Every few months a technician moves a small copper bar inside a high-voltage supply, to change its range. The bar needs a handle, so that it can be held while its two screws are undone and is not dropped among the wiring.

- Datum: the centre of the bar's top face.
- The bar is 44 × 12 × 2 mm, with a free 4.5 mm hole at its centre. Its own screws sit 15 mm to either side, on 9 mm washers.
- In service the bar is at up to 2,200 V, and the handle stays on it.
- An earthed tray lies from 23 to 25 mm above the bar. The handle is reached through a window in it, whose edge comes within 16 mm of the handle's axis.
- A clear shield lies 70 mm above the bar. The handle should be easy to spot through it.
- Fingers may push sideways with 20 N at the top.
- 300 a year.

A metal handle would bring 2,200 V to within 10 mm of the earthed tray, so this one is an insulator. GPO-3, a glass-polyester laminate, is stiff and is sold in red, which shows up through the shield. A plain block sawn from stock and tapped at one end is enough for 300 a year.

It is 35 mm tall. That puts its top 10 mm above the tray, where fingers find it, and leaves 35 mm below the shield.

The 12 mm side matches the bar's width. The 10 mm side lies along the bar and leaves 5.5 mm to each washer.

An M4 × 10 screw from below passes the 2 mm bar and takes 8 mm of thread. The thread is 10 mm deep, with 2 mm more for chips. The live screw therefore ends 15 mm below the tray's underside, inside solid laminate.

A 20 N push at the top gives 20 × 35 / 197 = 3.6 MPa at the foot, which is little for this laminate.

CAD program (CadQuery, mm):

```python
"""Tap tab."""

import cadquery as cq

PITCH = {3: 0.5, 4: 0.7, 5: 0.8, 25: 1.5}
THREAD_L = 10
CHIP_ROOM = 2
TAP_TAB_SIZE = (10, 12, 35)


def blind_thread(d):
    """The room of a tapped hole under z = 0, with its chip room and drill point."""
    core, floor = (d - PITCH[d]) / 2, -THREAD_L - CHIP_ROOM
    return (
        cq.Workplane("XZ")
        .polyline([(0, 0), (d / 2, 0), (d / 2, -THREAD_L), (core, -THREAD_L), (core, floor), (0, floor - 0.6 * core)])
        .close()
        .revolve(360, (0, 0), (0, 1))
    )


tab = (
    cq.Workplane("XY")
    .box(*TAP_TAB_SIZE, centered=(True, True, False))
    .cut(blind_thread(4).rotate((0, 0, 0), (1, 0, 0), 180))
)

result = tab
```
